- Beds a drone's battery in its metal tray, so that it neither rattles nor rests on screw heads.
- The tray's floor is 188 mm long and 93 mm wide between upturned sides, whose inner bends have a 1.5 mm radius. It has two windows of 48 x 60 mm. Datum: the floor's centre.
- Four screw heads, 5.7 mm across and 1.65 mm high, stand on the floor at (±90, ±29).
- The battery is a hard case, 196 x 92 mm at the base and 2.5 kg. Full thrust doubles its weight. Two hook-and-loop straps, which run under the tray and over the battery, hold it down on the pad.
- At most 5 mm may lie under the battery, or its handle comes too near the lid.
- 200 a year.

The straps load the pad more than the battery's weight does. Beside the windows about 100 cm² of pad is supported, so 2.5 kg presses with about 2.5 kPa, and with 5 kPa at full thrust. Two straps drawn to some 50 N pull down on both sides of the case, 200 N in all, and add 20 kPa. Under these 25 kPa a soft polyurethane foam would let the case down onto the screw heads. The pad is therefore cut from closed-cell polyethylene foam of about 30 kg/m³, which gives by a quarter only at some 40 kPa and still follows the case.

It is 3 mm thick, so 1.35 mm is left above the 1.65 mm screw heads before the case could touch them. The loaded foam gives by less than a quarter, 0.75 mm, so the case stays clear. The pad also stays within the 5 mm allowed. At 86 mm wide it ends 3.5 mm short of each side of the tray and so lies flat, clear of the bends.

Over the screws it has slots 9 mm wide, which leave 1.6 mm on each side of a head. They run out through the ends of the pad, so no thin strip of foam is left there to tear. The corners are rounded to 6 mm. A laser cuts the outline and slots in one pass, without a die.

The part in CadQuery (millimetres):

```python
"""Battery pad."""

import cadquery as cq

BATTERY = (196, 92, 75)
BATTERY_PAD_T = 3
TRAY_END = 94
TRAY_SCREWS = (180, 58)
CORNERS = [(1, 1), (1, -1), (-1, 1), (-1, -1)]
TRAY_HOLES = [(sx * TRAY_SCREWS[0] / 2, sy * TRAY_SCREWS[1] / 2) for sx, sy in CORNERS]

result = (
    cq.Workplane("XY")
    .rect(2 * TRAY_END, BATTERY[1] - 6)
    .extrude(BATTERY_PAD_T)
    .edges("|Z")
    .fillet(6)
    .faces(">Z")
    .workplane(origin=(0, 0, 0))
    .pushPoints(TRAY_HOLES)
    .slot2D(16, 9)
    .cutThruAll()
)
```
